This is the on/off button in the chest of a toy robot, pressed by children from five up. Measure forward from the front face of the switch's circuit board, on the button's axis.

- Switch: latching, with its own return spring. Its 3 mm plunger stands at 7.0 mm when free and travels 1.5 mm. The switch's body is 5.8 mm square and ends at 4.6 mm.
- Chest plate: a hexagonal opening 8.2 mm across flats, corners left and right. The plate's outer surface lies between 9 and 11 mm. Behind it, on the left and right, two stops 3 mm high run from the opening's edge to 6.3 mm off the axis. Their back faces are at 7.4 mm.
- Inner shell: an opening 13.2 mm wide and 8.8 mm high surrounds the button's back end.

The button goes in from behind, must not fall out or rattle, and must stay proud of the plate when pressed. We need 60,000 a year.

The switch already supplies the latch, so the button only has to carry a push and stay captive. One ABS moulding does both, but it needs a light spring to keep it still while the switch is on.

The cap is a hexagon 7.9 mm across flats, which leaves about 0.15 mm a side in the opening and cannot turn. Two lugs, 1 mm thick and 3 mm high, reach 6.2 mm off the axis and catch behind the plate's stops.

A central post, 2.6 mm across, ends at 6.8 mm. It holds the plunger 0.2 mm into its travel, so while the switch is off its spring keeps the lugs on their stops. That leaves 1.3 mm of stroke. The face stands at 12.8 mm, so pressed it is at 11.5 mm, still proud of the plate.

While the switch is on, its latch keeps the plunger part of the way down. The cap as drawn is then loose by up to 1.3 mm, and rattles. Before it is made, add a coil spring round post and plunger, from the cap's roof to the switch's body: 0.3 mm steel wire, 4.3 mm outside, five working coils, 8 mm long when free. The hollow is 5.4 mm across and leaves it 6.7 mm of length, so it holds the cap forward with about 0.3 N.

The cap is hollow, with walls of about 1.2 mm and a 1.5 mm roof, to avoid a thick lump that would sink. A solid post would be such a lump too: 2.7 mm of plastic on a 1.5 mm roof, which would leave a dimple in the face. So a 1 mm hole cores the post from its tip to the roof, and leaves it a wall of about 0.8 mm. A 0.5 mm chamfer breaks the front edge.

CAD program (CadQuery, mm):

```python
"""Power button. A hexagonal cap; its lugs lie behind the chest plate.

Drawn in the robot's axes: forward is -Y and up is Z. The circuit board's front face is at y = -13, and the button's axis at x = 0, z = 170.3.
"""

import math
import cadquery as cq

DRAFT = 1
PIN_DRAFT = 0.6
BUTTON_Z = 170.3
BUTTON_R = 4.6
BUTTON_FACE = -25.8
BUTTON_STOP = -20.4
PLUNGER_TOP = 6.8
SENSOR_BOARD_Y = -13


def tan(degrees):
    return math.tan(math.radians(degrees))


def plane_at(y):
    """A workplane on the button's axis, facing forward."""
    return cq.Workplane("XZ", origin=(0, y, BUTTON_Z))


def prism(root, tip, draft=DRAFT, grow=0):
    """The button's hexagon, its flats grown at the tip, widening toward the root behind it."""

    def across(g):
        return 2 * (BUTTON_R + g / math.cos(math.radians(30)))

    length = root - tip
    return (
        plane_at(root)
        .polygon(6, across(grow + length * tan(draft)))
        .workplane(offset=length)
        .polygon(6, across(grow))
        .loft(ruled=True)
    )


def peg(d, root, tip, draft=PIN_DRAFT):
    """A round pin along the button's axis, d across at its tip and thicker toward its root."""
    length = abs(tip - root)
    return cq.Workplane(
        obj=cq.Solid.makeCone(
            d / 2 + length * tan(draft),
            d / 2,
            length,
            cq.Vector(0, root, BUTTON_Z),
            cq.Vector(0, math.copysign(1, tip - root), 0),
        )
    )


back = BUTTON_STOP + 1
lugs = plane_at(back).rect(2 * (BUTTON_R + 1.6), 3).extrude(back - BUTTON_STOP)

result = (
    prism(back, BUTTON_FACE + 0.5, 0.5, -0.05)
    .union(prism(BUTTON_FACE + 0.5, BUTTON_FACE, 45, -0.55))
    .union(lugs)
    .cut(prism(back + 1, BUTTON_FACE + 1.5, grow=-1.3))
    .union(peg(2.6, BUTTON_FACE + 1, SENSOR_BOARD_Y - PLUNGER_TOP))  # presses the switch
    .cut(peg(1, back, BUTTON_FACE + 1.5))  # cores the post down to the roof, so that the face doesn't sink
)
```
